This is the front shell of a crawlspace robot; it also carries the camera turret. Datum: the floor midway between the axles, X forward.

- Side panels: Y 92 to 95 each side, with screw holes at X 50.5, Z 164. Front and rear panels part at X -4, Z 118; from there a V opens upward, to X -18 and 9 at Z 165.
- Rails: Y 89 to 92 each side, up to Z 140.
- Tray's front face: X 161, M3 nuts at Y ±60, Z 89; notched over Y ±20 above Z 86.5, for the camera.
- Rear cover: front edge at X -7, from Z 200.5 to 205.5, with a drip bead under it, X -9 to -7, down to Z 198.5. The joint stays open and must not leak inside.
- Pan housing, from below at X 120: foot X 81.5 to 141.5, Y ±29.5, seat at Z 135, boss 42 across up to Z 147, M3 screws at X 100 and 134, Y ±24.
- Turret: sweeps 66 across down to Z 144.5; its skirt is 49 inside.
- Camera board: front face X 143.5, Z 104, holes 28 square, behind a 20 x 2 glass.
- Tinted windscreen: 174 x 25 x 1.5, near X 62.
- Cable bundle: 5.5 thick, at X 96, Y -69. The tray below it has drain holes.

A drop loads the housing with 120 N and 8 N m. Expect splashes and knocks. We need 100 a year.

One shell has to shed water, take knocks and hold the turret. At 100 a year I print it in PETG, standing on one skirt, so that the layers run along cowl, deck and nose.

The deck is 4.5 mm thick, measured upright, nose and skirts 3 mm. The skirts lap outside the side panels while the cowl stands inside them, and one screw a side joins all three. Bumpers reach 17 mm ahead of the nose.

The turret turns in a round well of 34.5 mm radius, open at the front so that it drains over the nose. An upstand 3.5 mm high rings the housing's boss inside the turret's skirt.

The housing's screws enter four brass inserts. The drop's 8 N m over rows 34 mm apart, with the weight, puts about 150 N on each front one.

Under the open roof joint runs a gutter that falls 2 mm from middle to ends, where aprons carry the water outside. The cable slot stays open, 22 x 8 mm round the 5.5 mm bundle: splashes get in there, and leave by the tray's drain holes. The nose glass sits 1 mm below the face, on a ledge that takes a blow.

CAD program (CadQuery, mm):

```python
"""Hood."""

import cadquery as cq

X, Y, Z = cq.Vector(1, 0, 0), cq.Vector(0, 1, 0), cq.Vector(0, 0, 1)
SIDES = (1, -1)  # left, right
M3_CLEAR = 3.4
INSERT_D = 4
GAP = 0.3
AXLE_X = 120
RAIL_IN, RAIL_T, PANEL_T, SKIRT_T = 89, 3, 3, 3
RAIL_OUT = RAIL_IN + RAIL_T
PANEL_OUT = RAIL_OUT + PANEL_T
SKIRT_IN = PANEL_OUT + GAP
SKIRT_OUT = SKIRT_IN + SKIRT_T
COWL_OUT = RAIL_OUT - GAP
SEAM_X = -4
EAR_SCREW = (50.5, 164)
NOSE_SCREW_Y, NOSE_SCREW_Z = 60, 89  # from the front, under the bumpers
ROOF_Z = 205.5
ROOF_T = 5
ROOF_FRONT = -7
PANE_GAP = 0.4
LEDGE = 2.5
HOOD_T, COWL_BACK, COWL_LOW, NOSE_X, NOSE_LOW = 4.5, -14, 140.5, 164, 84
SEAM_GAP = 0.5  # across the roof
COWL_ARC = [(ROOF_FRONT + SEAM_GAP, 204.3), (25, 199.5), (47, 187.5)]
DECK_ROWS = [  # x; half width and height of the middle, of the ridge; height of the side edge
    (33, 88, 187.5, 94, 187.3, 186.5), (47, 88, 187.5, 94, 187.3, 186.5), (64, 90, 177.3, 94, 175.3, 171), (74, 60, 171.3, 66, 169.8, 161.5),
    (80, 52, 166, 58, 165, 156), (132, 38, 148.5, 47, 148, 137), (NOSE_X, 35, 116, 91, 127, 126)]
BUMPER_ROWS = [(35, 115, (174, 111.5), (181, 106)), (90, 125, (172, 119), (178, 111)), (SKIRT_OUT, 125, (168, 121), (169, 111))]  # y, height at the root, shoulder, tip
BUMPER_LOW, BUMPER_TIP = 91, 3
HOOD_SKIRT, EAR_R = [(42, 188), (33.5, 155.5), (81, 136), (140, 110), (156, NOSE_LOW)], 6
SCREEN_AT, SCREEN_SLOPE, SCREEN_SINK = (62, 178.5), 0.6, 1.7
SCREEN = [(-13.5, 85), (1.5, 87), (11.5, 57), (11.5, -57), (1.5, -87), (-13.5, -85)]
WELL_R, WELL_FLOOR, WELL_T = 34.5, 143, 3  # it is open at the front, and drains over the nose
UPSTAND_R, UPSTAND_TOP = 23.5, 146.5  # round the pan housing, inside the turret's skirt
HARNESS_X, HARNESS_Y, HARNESS_SLOT = 96, -69, (22, 8)
EYE_Z, EYE_BOARD, EYE_HOLES = 104, 143.5, 28  # 32 mm board camera
WINDOW_D, WINDOW_LEDGE_D, WINDOW_LEDGE_T, WINDOW_WAY = 20, 25, 2.5, 15  # its glass lies 1 under the nose's face, on a ledge that takes a blow
GUTTER_X, GUTTER_WALL = (-12, -4.5), 2  # a gutter under the roof's seam
GUTTER_CROWN = 196
GUTTER_SPOUT = 194
APRON = [(6.5, 165), (SEAM_X + 0.8, 130), (SEAM_X - 0.8, 130), (COWL_BACK, 165)]  # between the side panels, it leads the gutter's water out over the rail
PAN_X = AXLE_X
HOUSING_Z, HOUSING_R, HOUSING_FOOT, HOUSING_HOLES = 130.5, 21, 4.5, [(x, side * 24) for x in (14, -20) for side in SIDES]
HOUSING_BASE = (59, -38.5, 21.5, 5)  # width, back, front, radius


def block(x, y, z):
    """A box between two values on each axis."""
    return cq.Workplane("XY", origin=(sum(x) / 2, sum(y) / 2, sum(z) / 2)).box(abs(x[1] - x[0]), abs(y[1] - y[0]), abs(z[1] - z[0]))


def boss(at, along, d, length):
    return cq.Workplane(cq.Plane(at, normal=along)).circle(d / 2).extrude(length)


def across(profile, y0, y1):
    """A side profile, drawn in XZ, carried from y0 to y1."""
    return cq.Workplane("XZ", origin=(0, max(y0, y1), 0)).polyline(profile).close().extrude(abs(y1 - y0))


def ruled_loft(sections):
    wires = [cq.Wire.makePolygon(points, close=True) for points in sections]
    return cq.Workplane(obj=cq.Solid.makeLoft(wires, True))


def deck_body(drop, half):
    """The faceted deck and nose, lowered by drop."""
    sections = []
    for x, y_mid, z_mid, y_ridge, z_ridge, z_edge in DECK_ROWS:
        if drop and x == DECK_ROWS[0][0]:
            x -= 0.5
        left = [(y_mid, z_mid - drop), (y_ridge, z_ridge - drop), (half, z_edge - drop), (half, NOSE_LOW - drop)]
        sections.append([(x, y, z) for y, z in left + [(-y, z) for y, z in left[::-1]]])
    return ruled_loft(sections)


SCREEN_SEAT = cq.Plane((SCREEN_AT[0], 0, SCREEN_AT[1]), (1, 0, -SCREEN_SLOPE), (SCREEN_SLOPE, 0, 1))

deck, nose_in, cowl_in = deck_body(0, SKIRT_OUT), NOSE_X - SKIRT_T, COWL_OUT - PANEL_T
(x0, z0), (x1, z1), (x2, z2) = COWL_ARC
lip, seat = ROOF_Z - ROOF_T - GAP, HOUSING_Z + HOUSING_FOOT  # under the rear cover; on the pan housing
(ear_x, ear_z), (chin_x, chin_z) = HOOD_SKIRT[0], HOOD_SKIRT[-1]
past_skirt = [(x2 + 2, ear_z), *HOOD_SKIRT, (chin_x, chin_z - 4), (ear_x - 12, chin_z - 4), (ear_x - 12, ear_z + 1), (x2 + 2, ear_z + 1)]

fittings = (
    boss((PAN_X, 0, WELL_FLOOR - WELL_T), Z, 2 * (WELL_R + WELL_T), 35)
    .union(cq.Workplane("XY", origin=(PAN_X, 0, seat)).pushPoints(HOUSING_HOLES).circle(5).extrude(WELL_FLOOR - seat))
    .union(
        cq.Workplane("YZ", origin=(EYE_BOARD, 0, EYE_Z))
        .rarray(EYE_HOLES, EYE_HOLES, 2, 2)
        .circle(2.8)
        .extrude(nose_in - EYE_BOARD + 1)
    )
    .intersect(deck.translate((0, 0, -1)))
)

hood = (
    cq.Workplane("XZ")
    .moveTo(x0, z0)
    .threePointArc((x1, z1), (x2, z2))
    .lineTo(x2, COWL_LOW)
    .lineTo(COWL_BACK, COWL_LOW)
    .lineTo(COWL_BACK, lip)
    .lineTo(x0, lip)
    .close()
    .extrude(COWL_OUT, both=True)
    .union(deck)
)
hood = hood.cut(deck_body(HOOD_T, SKIRT_IN).cut(block((nose_in, NOSE_X + 1), (-100, 100), (70, 200))))
hood = hood.cut(
    cq.Workplane("XZ")
    .moveTo(-1, z0 - 3)
    .threePointArc((x1 - 1, z1 - 3), (x2, z2 - HOOD_T))
    .lineTo(x2, 140)
    .lineTo(COWL_BACK - 1, 140)
    .lineTo(COWL_BACK - 1, lip - 2.4)
    .lineTo(-4, lip - 2.4)
    .close()
    .extrude(cowl_in, both=True)
)
hood = hood.union(block((COWL_BACK, GUTTER_X[1] + GUTTER_WALL), (-COWL_OUT, COWL_OUT), (GUTTER_SPOUT - GUTTER_WALL, lip)))  # gutter
hood = hood.cut(ruled_loft([
    [(GUTTER_X[0], y, floor), (GUTTER_X[1], y, floor), (GUTTER_X[1], y, lip), (GUTTER_X[0], y, lip)]
    for y, floor in ((-COWL_OUT, GUTTER_SPOUT), (0, GUTTER_CROWN), (COWL_OUT, GUTTER_SPOUT))
]))

for side in SIDES:
    ear_edge = cq.selectors.NearestToPointSelector((ear_x, side * (COWL_OUT + 100) / 2, ear_z))
    hood = hood.cut(across(past_skirt, side * COWL_OUT, side * 100).edges(ear_edge).fillet(EAR_R))

    apron_top, apron_low = APRON[0][1], APRON[1][1]
    apron_section = [
        (side * COWL_OUT, apron_top), (side * PANEL_OUT, apron_top - (PANEL_OUT - COWL_OUT)), (side * PANEL_OUT, apron_low),
        (side * (RAIL_OUT + GAP), apron_low), (side * (RAIL_OUT + GAP), COWL_LOW), (side * COWL_OUT, COWL_LOW)]
    apron = across(APRON, side * COWL_OUT, side * PANEL_OUT).intersect(
        cq.Workplane("YZ").polyline(apron_section).close().extrude(20, both=True)
    )
    hood = hood.union(apron)

    hood = hood.union(across([(30, COWL_LOW), (60, COWL_LOW), (60, 176), (46, 185), (30, 185)], side * cowl_in, side * COWL_OUT))
    hood = hood.union(boss((EAR_SCREW[0], side * COWL_OUT, EAR_SCREW[1]), Y * -side, 9, 7))
    hood = hood.cut(boss((EAR_SCREW[0], side * COWL_OUT, EAR_SCREW[1]), Y * -side, INSERT_D, 7))
    hood = hood.cut(boss((EAR_SCREW[0], side * SKIRT_OUT, EAR_SCREW[1]), Y * -side, M3_CLEAR, SKIRT_T))
    hood = hood.cut(boss((nose_in, side * NOSE_SCREW_Y, NOSE_SCREW_Z), X, M3_CLEAR + GAP, SKIRT_T))
    hood = hood.union(ruled_loft([
        [(x, side * y, z) for x, z in ((NOSE_X - 2, BUMPER_LOW), (NOSE_X - 2, root), shoulder, tip, (tip[0], tip[1] - BUMPER_TIP))]
        for y, root, shoulder, tip in BUMPER_ROWS
    ]))

hood = hood.union(fittings)
hood = hood.cut(boss((PAN_X, 0, WELL_FLOOR), Z, 2 * WELL_R, 35))
hood = hood.union(boss((PAN_X, 0, WELL_FLOOR - WELL_T), Z, 2 * UPSTAND_R, UPSTAND_TOP - WELL_FLOOR + WELL_T))
# the upstand runs down into the nose
chin = boss((PAN_X, 0, seat), Z, 2 * UPSTAND_R, WELL_FLOOR - seat).cut(
    block((PAN_X - UPSTAND_R, PAN_X + HOUSING_HOLES[0][0]), (-UPSTAND_R, UPSTAND_R), (seat, WELL_FLOOR))
)
hood = hood.union(chin)

base_width, base_back, base_front, base_r = HOUSING_BASE
hood = hood.cut(
    cq.Workplane("XY", origin=(PAN_X + (base_back + base_front) / 2, 0, seat - 10))
    .rect(base_front - base_back + 2 * GAP, base_width + 2 * GAP)
    .extrude(10)
    .edges("|Z")
    .fillet(base_r + GAP)
)
hood = hood.cut(boss((PAN_X, 0, seat), Z, 2 * (HOUSING_R + GAP), 15))
hood = hood.cut(cq.Workplane("XY", origin=(PAN_X, 0, seat)).pushPoints(HOUSING_HOLES).circle(INSERT_D / 2).extrude(6.5))

screen_seat = cq.Workplane(SCREEN_SEAT).workplane(offset=-SCREEN_SINK)
hood = hood.cut(screen_seat.polyline(SCREEN).close().offset2D(PANE_GAP, "intersection").extrude(3))
hood = hood.cut(screen_seat.polyline(SCREEN).close().offset2D(-LEDGE, "intersection").extrude(4, both=True))
hood = hood.cut(cq.Workplane("XY", origin=(HARNESS_X, HARNESS_Y, 140)).slot2D(*HARNESS_SLOT).extrude(30))

hood = hood.union(boss((nose_in, 0, EYE_Z), -X, WINDOW_LEDGE_D, WINDOW_LEDGE_T))
hood = hood.cut(boss((nose_in, 0, EYE_Z), -X, WINDOW_WAY, WINDOW_LEDGE_T + 2))
hood = hood.cut(boss((nose_in, 0, EYE_Z), X, WINDOW_D + 2 * GAP, SKIRT_T))
hood = hood.cut(
    cq.Workplane("YZ", origin=(EYE_BOARD, 0, EYE_Z))
    .rarray(EYE_HOLES, EYE_HOLES, 2, 2)
    .circle(1.7 / 2)
    .extrude(6.5)
)

result = hood
```
